Base of a small robot arm, between its support and its first joint.
- Datum: top of the support, z = 0, and the arm's vertical axis; 0° at one dowel.
- Support: metal ring 124 mm outside, 80 mm inside. Four M6 bolts on a 110 mm circle at 45° and every 90°, tightened from above past a 90 mm housing. Two 5 mm m6 dowels on the same circle at 0° and 180° stand 6 mm proud.
- First joint: its spigot, 80.96 mm diameter and 8.5 mm long, enters from above; the foot's upper face is at z = 89.9. The spigot has eight radial M3 threads at z = 85.65, from 22.5° every 45°. A 3 mm pin at 0°, z = 86.9, stands out 2.7 mm.
- A rubber band 8.3 mm high, 86.8 mm bore when free, covers those screws.
- A 7 mm cable with an M12 × 1.5 gland (hexagon 15 mm across flats, 3 mm high) arrives at 90°, low down; its wires rise through the middle.
- Load 60 N m in any direction. Splash-proof. 2,000 a year.

Nearly every surface is round, so the foot is turned from thick 6061 tube, whose bore saves drilling out the middle. Slots, scallops and holes follow on the mill and in a jig.

The base is 128 mm wide, enough for the bolt circle, and 15 mm thick under the bolt heads. At 60 N m a bolt on the loaded side pulls at most about 60 / 0.11 = 550 N. From the rim a cone narrows to 90 mm, flush with the joint. Four 18 mm scallops in it give heads and key a straight way down.

One dowel finds a round hole, the other a radial slot 7.5 mm long. So the pair fixes the angle without fighting over its spacing. The round hole is reamed to 5.02 mm: an m6 dowel measures 5.004 to 5.012 mm, so with a hole of 5.00 mm the foot would jam on it.

At the top an 81 mm bore takes the spigot, with a ledge under it. The neck is 87.6 mm, so the band grips it by stretch. Countersunk holes keep the screws under the band, and an open slot, 3.05 mm wide, leads the pin. The gland screws into a flat seat at z = 10.5, milled right across the rim, 61 mm from the axis. There a spanner turns it home before the foot is set on its support. In a spot-faced pocket, 18 mm wide and 3 mm deep, the gland's hexagon would sink out of a spanner's reach.

The part in CadQuery (millimetres):

```python
"""Foot."""

import cadquery as cq

SHOULDER_HEIGHT = 151.9
FIT = 0.04
SEAT = 0.02  # play of the round dowel hole, over the dowel's nominal size
LEAD = 0.4
CLEAR = {2.5: 2.9, 3: 3.4, 4: 4.5, 5: 5.5, 6: 6.6, 8: 9}
SINK = {3: 7.2, 4: 9.4}  # countersinks for ISO 10642
NECK_L = 8.5
NECK_STEP = 1.2
SEAM = 1
PORT_SLOT = (3.05, 5)


class Size:
    """Measures of the joint that stands on the foot; the foot needs only d, port_z and screws. Here z runs up from the joint housing's lower face, 1 mm above the foot."""

    def __init__(s, d, port_z, screws):
        s.d = d  # housing
        s.port_z = port_z  # seam to the port's axis
        s.screws = screws  # in a port
        s.r, s.neck_d, s.spigot_d = s.d / 2, s.d - 2 * NECK_STEP, s.d - 9


LARGE = Size(d=90, port_z=61, screws=8)
FOOT_D, FOOT_RIM, FOOT_PCD, FOOT_SCALLOP, FOOT_GLAND_Z = 128, 15, 110, 18, 10.5
FOOT_H = SHOULDER_HEIGHT - LARGE.port_z - SEAM
FOOT_DOWEL = 5
FOOT_DOWEL_DEPTH, FOOT_SLOT = 7, (7.5, FOOT_DOWEL + FIT)  # the first dowel finds a hole, the second a radial slot: length, width


def countersink(d, depth):
    """A cutter for one screw of the port's ring, on the +x side of the neck."""
    return (
        cq.Workplane("XZ", origin=(LARGE.neck_d / 2, 0, FOOT_H - NECK_L / 2))
        .polyline([
            (0.2, 0),
            (0.2, SINK[d] / 2 + 0.2),
            ((CLEAR[d] - SINK[d]) / 2, CLEAR[d] / 2),
            (-depth, CLEAR[d] / 2),
            (-depth, 0),
        ])
        .close()
        .revolve(360, (0, 0, 0), (1, 0, 0))
    )


def foot_outline():
    """(radius, z) points, to revolve about z."""
    bore, spigot, neck = LARGE.spigot_d / 2 - 2.5, LARGE.spigot_d / 2, LARGE.neck_d / 2
    return [
        (bore + 1, 0),
        (bore, 1),
        (bore, FOOT_H - NECK_L),
        (spigot, FOOT_H - NECK_L),
        (spigot, FOOT_H - LEAD),
        (spigot + LEAD, FOOT_H),
        (neck, FOOT_H),
        (neck, FOOT_H - NECK_L),
        (LARGE.r, FOOT_H - NECK_L),
        (LARGE.r, FOOT_H - NECK_L - 4),
        (FOOT_D / 2, FOOT_RIM),
        (FOOT_D / 2, 0.5),
        (FOOT_D / 2 - 0.5, 0),
    ]


foot = cq.Workplane("XZ").polyline(foot_outline()).close().revolve(360, (0, 0, 0), (0, 1, 0))

# scallops over the bolts
foot = foot.cut(
    cq.Workplane("XY", origin=(0, 0, FOOT_RIM))
    .polarArray(FOOT_PCD / 2 + 12, 45, 360, 4)
    .slot2D(20 + FOOT_SCALLOP, FOOT_SCALLOP)
    .extrude(FOOT_H)
)
foot = foot.cut(
    cq.Workplane("XY")
    .polarArray(FOOT_PCD / 2, 45, 360, 4)
    .circle(CLEAR[6] / 2)
    .extrude(FOOT_RIM)
)

# dowels
foot = foot.cut(
    cq.Workplane("XY", origin=(FOOT_PCD / 2, 0, 0))
    .circle((FOOT_DOWEL + SEAT) / 2)
    .extrude(FOOT_DOWEL_DEPTH)
)
foot = foot.cut(
    cq.Workplane("XY", origin=(-FOOT_PCD / 2, 0, 0))
    .slot2D(*FOOT_SLOT)
    .extrude(FOOT_DOWEL_DEPTH)
)

# slot through the neck
slot_from, slot_to = LARGE.spigot_d / 2 - 3, LARGE.neck_d / 2 + 3
foot = foot.cut(
    cq.Workplane("XY", origin=((slot_from + slot_to) / 2, 0, FOOT_H))
    .rect(slot_to - slot_from, PORT_SLOT[0])
    .extrude(-PORT_SLOT[1])
)

# the port's ring of screws
screw = countersink(3, 5)
for k in range(LARGE.screws):
    foot = foot.cut(screw.rotate((0, 0, 0), (0, 0, 1), (k + 0.5) * 360 / LARGE.screws))

# cable gland
gland = cq.Workplane("ZX", origin=(0, FOOT_D / 2 - 3, FOOT_GLAND_Z))
foot = (
    foot
    .cut(gland.rect(FOOT_D, FOOT_D).extrude(5, combine=False))  # a flat right across the rim, so that a spanner reaches the gland
    .cut(gland.circle(12 / 2).extrude(-11, combine=False))
    .cut(gland.circle(10.5 / 2).extrude(-28, combine=False))
)

result = foot
```
